- Job: carry a servo motor's rotor and drive the customer's coupling, at up to 5,000 rpm.
- All positions are from the motor's mounting face, backward positive.
- Coupling: 14 h6 over the outer 25 mm, tip at −30, key 5 x 5 x 20, end thread M4, 15 mm deep.
- Shaft seal for 15 mm, between −3 and 2.
- Front bearing: bore 15, from 3.5 to 14.5; its ring must be held both ways.
- Rotor core: bore 16, from 24 to 74, pressed on from behind.
- Rear bearing: bore 10, from 88 to 97.
- Encoder: bore 8, from 103.8 to 117.8, clamped endwise by an M3 screw.
- Loads: 3.8 N m peak, 245 N radial at −15, 74 N inward at the tip.
- 20,000 a year.

Every seat steps down from one collar, so the shaft is turned from C45 bar. The bearing seats, coupling end and encoder tail are then ground. C45 can be hardened locally where the seal's lip runs.

The collar is 19.5 mm across, from 14.5 to 24. Its front stops the bearing and its rear stops the core. A circlip groove in front of the bearing holds the ring the other way.

The core's seat is knurled at 16.05 mm, so it grips without a key. Behind it the shaft drops to 14, 10 and 8 mm, and core and bearing pass freely to their places.

Undercuts 0.3 mm deep let the bearings seat against their shoulders. The one at the collar leaves 14.4 mm and sees the highest bending stress. Bending there is 5.6 N m / 294 mm³ = 19 MPa, low for this steel.

Centres in both ends carry the shaft for grinding.

The model, in CadQuery:

```python
"""Shaft."""

from math import radians, tan
import cadquery as cq

FLANGE_L = 11
HOUSING_L = 81
HOUSING_AT = FLANGE_L
SHIELD_AT = HOUSING_AT + HOUSING_L
LEAD_IN = 0.5
TAP_DRILL = {2.5: 2.05, 3: 2.5, 4: 3.3}
DRILL_POINT = 140
FRONT_BORE = 15
FRONT_W = 11
FRONT_AT = 3.5
REAR_BORE = 10
REAR_W = 9
REAR_AT = 88
SEAT_PRESS = 0.01
SHAFT_CLIP_D = 14.3
SHAFT_CLIP_SLOT = 1.1
SHEET_T, SHEETS, STACK_AT = 0.5, 100, 24
STACK_L = SHEETS * SHEET_T                                      # packs are stacked to this height, within one sheet
STACK_END = STACK_AT + STACK_L
CORE_BORE = 16
CORE_PRESS = 0.05
SHAFT_D, SHAFT_OUT, SHAFT_USE = 14, 30, 26                      # 14 h6
COLLAR_D, NECK_D, TAIL_D, TAIL_PLAY = 19.5, 14, 8, 0.02
KEY_W, KEY_L, KEY_DEPTH, KEY_FROM_TIP = 5, 20, 3, 2.5           # DIN 6885 A
KEYWAY_W = 4.97                                                 # amid 5 P9, the standard's tight fit
TIP_TAP, TIP_DRILL, TAIL_TAP, TAIL_DRILL = 15, 18, 8.5, 10.5
TIP_CENTRE_D, TAIL_CENTRE_D = 5.5, 4.5                          # 60 degree centres, DIN 332 D
UNDERCUT_W, UNDERCUT_DEPTH = 2, 0.3
BOSS_TOP = 11.5
BRACKET_T = 0.3
HUB_SOCKET = 14
BRACKET_AT = SHIELD_AT + BOSS_TOP
ENCODER_AT = BRACKET_AT + BRACKET_T
SHAFT_END = ENCODER_AT + HUB_SOCKET


def half_section(points):
    """The (radius, z) section of something round."""
    return cq.Workplane("XZ").polyline(points).close()


def blind_thread(size, tapped, drilled):
    """The section of a blind tapped hole that goes down from z = 0."""
    core = TAP_DRILL[size] / 2
    point = core / tan(radians(DRILL_POINT / 2))
    return [(0, 0), (size / 2, 0), (size / 2, -tapped), (core, -tapped), (core, -drilled), (0, -drilled - point)]


def thread_bore(size, tapped, drilled):
    return half_section(blind_thread(size, tapped, drilled)).revolve(360, (0, 0), (0, 1))


def undercut(r, shoulder, way):
    """The relief where a seat of radius r meets its shoulder, from the shoulder on."""
    return [(r - UNDERCUT_DEPTH, shoulder), (r - UNDERCUT_DEPTH, shoulder + way * UNDERCUT_W / 2), (r, shoulder + way * UNDERCUT_W)]


def shaft_front():
    """The outside from the tip to the collar, as (radius, z)."""
    out, seat, collar = SHAFT_D / 2, (FRONT_BORE + SEAT_PRESS) / 2, FRONT_AT + FRONT_W
    return [(out - LEAD_IN, -SHAFT_OUT), (out, LEAD_IN - SHAFT_OUT), (out, SHAFT_USE - SHAFT_OUT), (seat, SHAFT_USE - SHAFT_OUT + 1),
            *undercut(seat, collar, -1)[::-1], (COLLAR_D / 2 - 0.3, collar), (COLLAR_D / 2, collar + 0.3)]


def shaft_rear():
    """The outside from the tail to the collar, as (radius, z)."""
    tail, seat, neck, core = (TAIL_D - TAIL_PLAY) / 2, (REAR_BORE + SEAT_PRESS) / 2, NECK_D / 2, (CORE_BORE + CORE_PRESS) / 2
    seat_end, core_end = REAR_AT + REAR_W + 1, STACK_END + 2
    line = [(tail - LEAD_IN, SHAFT_END), (tail, SHAFT_END - LEAD_IN)]
    for r, shoulder, next_r in ((tail, seat_end, seat), (seat, REAR_AT, neck)):
        line += [*undercut(r, shoulder, 1)[::-1], (next_r - 0.3, shoulder), (next_r, shoulder - 0.3)]
    return line + [(neck, core_end + 1), (core, core_end - 1), *undercut(core, STACK_AT, 1)[::-1], (COLLAR_D / 2, STACK_AT)]


KEY_AT = KEY_FROM_TIP + KEY_L / 2 - SHAFT_OUT


def make_shaft():
    tip, tail = thread_bore(4, TIP_TAP, TIP_DRILL), thread_bore(3, TAIL_TAP, TAIL_DRILL)
    groove, cone = FRONT_AT - SHAFT_CLIP_SLOT, tan(radians(60)) / 2
    shaft = half_section([(0, TIP_CENTRE_D * cone - SHAFT_OUT), (TIP_CENTRE_D / 2, -SHAFT_OUT), *shaft_front(), *shaft_rear()[::-1],
                          (TAIL_CENTRE_D / 2, SHAFT_END), (0, SHAFT_END - TAIL_CENTRE_D * cone)]).revolve(360, (0, 0), (0, 1))
    clip_groove = half_section([(SHAFT_CLIP_D / 2, groove), (COLLAR_D, groove), (COLLAR_D, FRONT_AT),
                                (SHAFT_CLIP_D / 2, FRONT_AT)]).revolve(360, (0, 0), (0, 1))
    keyway = (
        cq.Workplane(cq.Plane(origin=(0, SHAFT_D / 2 - KEY_DEPTH, KEY_AT), xDir=(0, 0, 1), normal=(0, 1, 0)))
        .slot2D(KEY_L, KEYWAY_W)
        .extrude(KEY_W)
    )
    return (
        shaft
        .cut(clip_groove)
        .cut(tip.rotate((0, 0, 0), (1, 0, 0), 180).translate((0, 0, -SHAFT_OUT)))
        .cut(tail.translate((0, 0, SHAFT_END)))
        .cut(keyway)
    )


result = make_shaft()
```
